- Job: hold apart the inner rings of two ball bearings on a track wheel's sleeve, so that a nut can clamp the whole stack tight.
- Sleeve: 15 mm outside diameter, turning at 60 rpm.
- Bearings: 15 × 24 × 5 mm. The inner ring's face ends at about 17.9 mm diameter, and the outer ring begins at about 18.4 mm.
- Housing: bored 21.5 mm between the bearings. The land between the two outer rings is 11.9 mm long, measured from the inboard bearing's outboard face.
- The nut, M15 × 1, presses wheel, seal ring, both inner rings and this part against a collar. Tightening it must not load the balls sideways.
- The space is sealed and dry.
- Four in each robot, 80 a year.

The length does the work. If the part were shorter than the housing's 11.9 mm land, the nut would draw the inner rings together while the land held the outer rings apart, and the balls would be squeezed. At 12.0 mm the inner rings set the distance, and the outboard bearing stands 0.1 mm clear of the land.

The outside diameter is 17.5 mm. It stays within the inner rings' faces and cannot rub on the outer rings. The 15.1 mm bore slides over the sleeve. That leaves a wall of 1.2 mm and a ring of π/4 × (17.5² − 15.1²) = 61 mm² to carry the clamping force.

It is turned from 6061, parted off and faced to length. The ends stay without chamfers, so the thin wall keeps its full bearing face. Tumbling takes off the burrs.

The model, in FreeCAD:

```python
"""Bearing spacer. Z runs along the axle, outward from the middle of the robot; the inboard bearing's outboard face is at z = 58."""

import FreeCAD as App
import Part
from FreeCAD import Vector

INNER_BEARING_Y = 53
OUTER_BEARING_Y = 70
MAIN_BEARING = (15, 24)
BEARING_W = 5
SLEEVE_D = MAIN_BEARING[0]
SLEEVE_COLLAR_D = 17.5

base = Vector(0, 0, INNER_BEARING_Y + BEARING_W)
length = OUTER_BEARING_Y - base.z

outside = Part.makeCylinder(SLEEVE_COLLAR_D / 2, length, base)
inside = Part.makeCylinder((SLEEVE_D + 0.1) / 2, length, base)

result = outside.cut(inside)
Part.show(result)
```
